Two of these stand on a milled bridge and carry a plate that steadies the top of a robot's ball screw. The carriage runs up and down between them.

- Bridge and top plate: faces 191 apart, each with a Ø8 recess, 2 deep
- M4 screws through both: 10 mm of thread enters at the bottom, 8 mm at the top
- Carriage edge: passes 5.2 mm from the column's axis
- Cover wall: 5.6 mm from the axis at its closest
- If the lift overruns upward, its 450 N peak pulls on the two together, along the screw's axis, 12.5 mm to one side of the plane through both columns' axes
- Both must be equally long, so that the plate stands square to the screw
- Indoor air; 400 a year

Room sets the diameter. An 8 mm column leaves 1.2 mm to the passing carriage; a 10 mm one would leave 0.2. The load is modest: 225 N on each is about 6 MPa at the tapped ends. Its 12.5 mm lever also bends each column with 225 × 12.5 = 2,800 N mm, which adds about 62 MPa there. Together that is 68 MPa, and drawn free-cutting bar yields at about 400.

Bright 8 mm bar in free-cutting steel needs no work along its length. It is sawn, both ends are turned and tapped, and it is zinc plated. The finished length is 191 + 2 × 2 = 195 mm.

For the last 3 mm each end is reduced to 7.9, so that it enters its recess easily, with a 0.5 chamfer to lead it in. The end faces, not the screws, set the plate's height.

The M4 threads are 11.5 deep at both ends. That takes the longer, 10 mm screw end with room to spare, and lets the column go in either way up.

The model, in CadQuery:

```python
"""Column."""

import cadquery as cq

STROKE = 150
LIFT_POSE = 13
LIFT_DOWN = STROKE - LIFT_POSE
OVERRUN = 2.5  # free travel from each end of the stroke to its buffers
PITCH = {3: 0.5, 4: 0.7, 5: 0.8, 6: 1, 8: 1.25}
RUN_OUT = 3  # pitches of drilled hole under a blind thread
LEAD_IN = 0.5
BALL_NUT_H = 30
DECK_TOP = 296.5
BUFFER_T = 6
BUFFER_SINK = 3
BUFFER_GAP = BUFFER_T - BUFFER_SINK + OVERRUN  # at the ends of the stroke, to the deck and to the top plate
CARRIAGE_Z = DECK_TOP + BUFFER_GAP + LIFT_DOWN
COLUMN_D = 8
COLUMN_END = 7.9
COLUMN_SINK = 2
COLUMN_THREAD = 11.5
TOP_PLATE_Z = CARRIAGE_Z + BALL_NUT_H + LIFT_POSE + BUFFER_GAP
COLUMN_L = TOP_PLATE_Z - DECK_TOP + 2 * COLUMN_SINK


def tapped(body, face, size, depth):
    body = body.faces(face).workplane().hole(size, depth)
    return body.faces(face).workplane().hole(size - PITCH[size], depth + RUN_OUT * PITCH[size])


middle = (
    cq.Workplane("XY", origin=(0, 0, COLUMN_SINK + 1))
    .circle(COLUMN_D / 2)
    .extrude(COLUMN_L - 2 * (COLUMN_SINK + 1))
)

column = (
    cq.Workplane("XY")
    .circle(COLUMN_END / 2)
    .extrude(COLUMN_L)
    .edges("%CIRCLE")
    .chamfer(LEAD_IN)
    .union(middle)
)
for end in ("<Z", ">Z"):
    column = tapped(column, end, 4, COLUMN_THREAD)

result = column
```
